Each sprung wheel arm of a tracked robot ends its travel, up and down, against a cushion on a fixed steel pin, 11.9 mm in diameter, that spans two frame plates 20 mm apart. At either end of travel the arm's edge, 14 mm wide and midway between the plates, comes to 12 mm from the pin's axis; the cushion that ends upward travel takes knocks of about 450 N and the other one a steady 100 N. Mud, water and frost reach it, and 960 are needed a year.

One rubber ring can serve both ends of travel, since pin and distance are the same. The arm must be met 12 mm from the pin's axis, so the ring is 24 mm outside, which leaves 6 mm of rubber to squeeze.

EPDM stands water, frost and weather. The ring is cut by water jet from 12 mm sheet, as a laser chars rubber this thick and tapers the bore. Its faces are the sheet's own and there is no mould to pay for.

The ring is to grip the pin and stay in the middle without glue or a groove. A bore of 11.7 mm would be only 0.2 less than the pin, and a cut through rubber this thick can stray by 0.3 mm or more, so some rings would be loose and drift against a frame plate. The bore is therefore 11 mm: the ring is stretched by 8 % and grips in spite of the scatter, and it grows by only 0.4 mm outside. At 12 mm long it is a little narrower than the 14 mm arm, which presses on its whole length. It also leaves 4 mm to each frame plate, where the rubber can bulge when it is squeezed.

The model, in FreeCAD:

```python
"""Bump stop."""

import FreeCAD as App
import Part
from FreeCAD import Vector

BUMP_D = 24
BUMP_T = 12
PIN_D = 12

outside = BUMP_D
bore = PIN_D - 1  # the pin stretches it by 8 %, so it grips in spite of the cut's scatter
length = BUMP_T

piece = Part.makeCylinder(outside / 2, length)
piece = piece.cut(Part.makeCylinder(bore / 2, length + 2, Vector(0, 0, -1)))

result = piece
Part.show(result)
```
